A pair of short posts carries the sender and receiver of a safety light curtain, some 16.4 m apart across the open side of a machine.

Measured from the floor:
- The post is welded to a steel foot 8 mm thick.
- The curtain weighs 0.6 kg and has two holes for M4 screws, at 110 and 660 mm. It lies flat against one face of the post, with ears 10 mm wide.
- A plastic plug, 2 mm thick above the rim, closes the top at 700 mm.

Beam and receiver must stay in line, so the post shouldn't give when it is knocked: take 300 N near the top. Only the outside can be reached once the foot is on. Eighty posts a year.

A curtain with its upper screw at 660 mm is too low to keep people safe. It ends below that height, and anyone can step over it into the running machine; ISO 13855 wants the top beam at 900 mm or more. So the post is built for a curtain 300 mm taller, with the upper screw at 960 mm and the top of the plug at 1,000 mm. The machine's designer is asked to choose that curtain, with its top beam at 900 mm or more, before any post is made.

Stock square tube suits a post with one flat mounting face. It is 40 × 40 mm in S235, sawn to 990 mm: 1,000 less the 8 mm foot and the 2 mm plug.

The wall is 4 mm because the curtain's screws need a thread and nobody can hold a nut inside. An M4 thread of 0.7 mm pitch gets more than five turns in it. The outside corners have an 8 mm radius, which leaves a flat of 24 mm for the 10 mm ears.

A knock of 300 N at the top gives 297 N m at the foot. Over a section modulus of 5,500 mm³ that is 54 MPa, so the post springs back. It bends by about 4.2 mm while it is pushed.

The two holes lie 102 and 952 mm above the sawn lower end, which puts them at the curtain's heights once the post stands on its foot. They go through one wall only. Sawing, drilling and tapping are all it needs before welding.

A hand still reaches some 1.2 m over beams at 900 mm, and the machine now comes within 500 mm of them: it must be kept back by that reach, by its own stopping distance and by the way a hand covers before it stands still, 1.6 m for each second. A still taller curtain and post would shorten only the reach.

The part in build123d (millimetres):

```python
"""Curtain post, upright: z = 0 is its sawn lower end, 8 mm above the floor."""

from build123d import *

POST_CAP = 2
POST_FOOT_T = 8
CURTAIN_POST = 40
CURTAIN_WALL = 4
CURTAIN_H = 1000
CURTAIN_SCREWS = (110, 960)  # for a curtain whose top beam is at 900 or more
CUT = Mode.SUBTRACT
HANGING = (Align.CENTER, Align.CENTER, Align.MAX)
UP = (0, 0, 1)
RIGHT = (1, 0, 0)
BACK = (0, 1, 0)


def at(x=0, y=0, z=0, up=UP, along=None):
    """A place whose z axis points up and whose x axis points along."""
    return Location(Plane((x, y, z), x_dir=along or (BACK if up[0] else RIGHT), z_dir=up))


def holes(spots, d, depth, face=Location()):
    """Holes that go from a face into the part that is being built."""
    with Locations(*[face * Pos(*spot) for spot in spots]):
        Cylinder(d / 2, depth, align=HANGING, mode=CUT)


def box_section(w, h, wall):
    """EN 10219 hollow section: the outside corners have twice the wall as their radius."""
    with BuildSketch() as sketch:
        RectangleRounded(w, h, 2 * wall)
        RectangleRounded(w - 2 * wall, h - 2 * wall, wall, mode=CUT)
    return sketch.sketch


with BuildPart() as post:
    extrude(box_section(CURTAIN_POST, CURTAIN_POST, CURTAIN_WALL), CURTAIN_H - POST_FOOT_T - POST_CAP)
    holes([(0, z - POST_FOOT_T) for z in CURTAIN_SCREWS], 4, CURTAIN_WALL, at(x=CURTAIN_POST / 2, up=RIGHT))

result = post.part
```
